Where a strut of a drone's landing gear meets its skid, a fitting joins the two tubes at right angles. Both are 16 mm outside. The skid runs straight through; the strut starts 12 mm from the skid's axis. M4 bolts cross both: one through the skid, square to both tubes, and one through the strut, 26 mm from the skid's axis and parallel to the skid. From the fitting to the skid's near end, a foam sleeve 29 mm across and 154 mm long lies on the skid, and it must touch the ground first; on the fitting's other side the skid is bare. A hard landing puts 126 N on each strut, which leans 20 degrees from upright. The gear stands in mud and spray, and 1,200 fittings a year are needed.

The fitting is milled from 6061, because two crossed bores and their bolt holes need true positions but the loads are small. Sideways, the landing gives 126 N x sin 20 = 43 N, which over 40 mm is under 2 N m. Along the skid, the foam's middle lies 88 mm from the strut, which gives up to 126 N x 88 mm = 11 N m. If the strut's barrel took all of that, it would see about 12 MPa across its bolt hole, and 6061-T6 yields at some 240 MPa.

Under the skid it is round, 22 mm across, so it stands 3.5 mm clear of flat ground, less what the foam sinks under the craft. Both bores are 16.15 mm, an easy push fit, with at least 2.9 mm of wall.

The strut sits 28 mm deep, nearly twice its diameter, so the bore takes the bending and the bolt only holds it in. A web of 3.9 mm remains between the two bores and gives the strut a floor to stand on. The barrel is a 22 mm square with 7 mm corners, whose flats seat the bolt's head and nut.

The skid's bolt needs a whole seat at each end. With a plain half cylinder below the skid's axis the sides would curve away, by 0.7 mm at the edge of the 7.6 mm head, and tightening would bend the bolt. So the flat sides run on to 4.5 mm below that axis, past the nut's corners at 4.0 mm, and slant from there into the round, which leaves no inside corner for the cutter. On the leaning fitting the lower of their edges lies 11 mm x sin 20 + 4.5 mm x cos 20 = 8 mm below the axis, still 3 mm higher than the round's lowest point.

CAD program (build123d, mm):

```python
"""Skid tee."""

import math
from build123d import *

LEAD_IN = 0.5
LEG_D = 16
BARREL = 22
BARREL_R = 7
BOLT_HOLE = 4.3
SEAT_DROP = 4.5  # how far the flat sides run below the skid's axis, to seat its bolt
STRUT_END, STRUT_GRIP, STRUT_BOLT = 12, 28, 14  # the strut's end from the skid's axis, its depth in the fitting, and its bolt from that end


def half_section(points):
    """A turned piece's section from (radius, z) points."""
    with BuildSketch(Plane.XZ, mode=Mode.PRIVATE) as section:
        Polygon(*points, align=None)
    return section.sketch


def turned(points):
    with BuildPart() as piece:
        revolve(half_section(points), Axis.Z)
    return piece.part


def drill_point(d):
    return d / 2 * math.tan(math.radians(20))


def bore(d, depth, at, way, lead=0.0, point=False):
    """The room of a hole that enters at a point along a way, with its lead-in and the drill's point."""
    r = d / 2
    mouth = [(r + lead, 0), (r, lead)] if lead else [(r, 0)]
    return Plane(at, z_dir=way).location * turned([(0, 0), *mouth, (r, depth), (0, depth + drill_point(d) * point)])


LEG_BORE = LEG_D + 0.15

top = STRUT_END + STRUT_GRIP
half = BARREL / 2
turn = 2 * math.atan(SEAT_DROP / half)
round_y, round_z = half * math.cos(turn), -half * math.sin(turn)  # where the slant below each flat side runs into the round
with BuildPart() as tee:
    with BuildSketch(Plane.YZ):
        with BuildLine():
            Polyline((-round_y, round_z), (-half, -SEAT_DROP), (-half, STRUT_END), (half, STRUT_END), (half, -SEAT_DROP), (round_y, round_z))
            ThreePointArc((round_y, round_z), (0, -half), (-round_y, round_z))
        make_face()
        Circle(LEG_BORE / 2, mode=Mode.SUBTRACT)
    extrude(amount=BARREL / 2, both=True)
    with BuildSketch(Plane.XY.offset(STRUT_END)):
        RectangleRounded(BARREL, BARREL, BARREL_R)
    extrude(amount=STRUT_GRIP)
    add([bore(LEG_BORE, STRUT_GRIP, (0, 0, top), (0, 0, -1), LEAD_IN), bore(BOLT_HOLE, BARREL, (-BARREL / 2, 0, STRUT_END + STRUT_BOLT), (1, 0, 0)),
         bore(BOLT_HOLE, BARREL, (0, -BARREL / 2, 0), (0, 1, 0))], mode=Mode.SUBTRACT)

result = tee.part
```
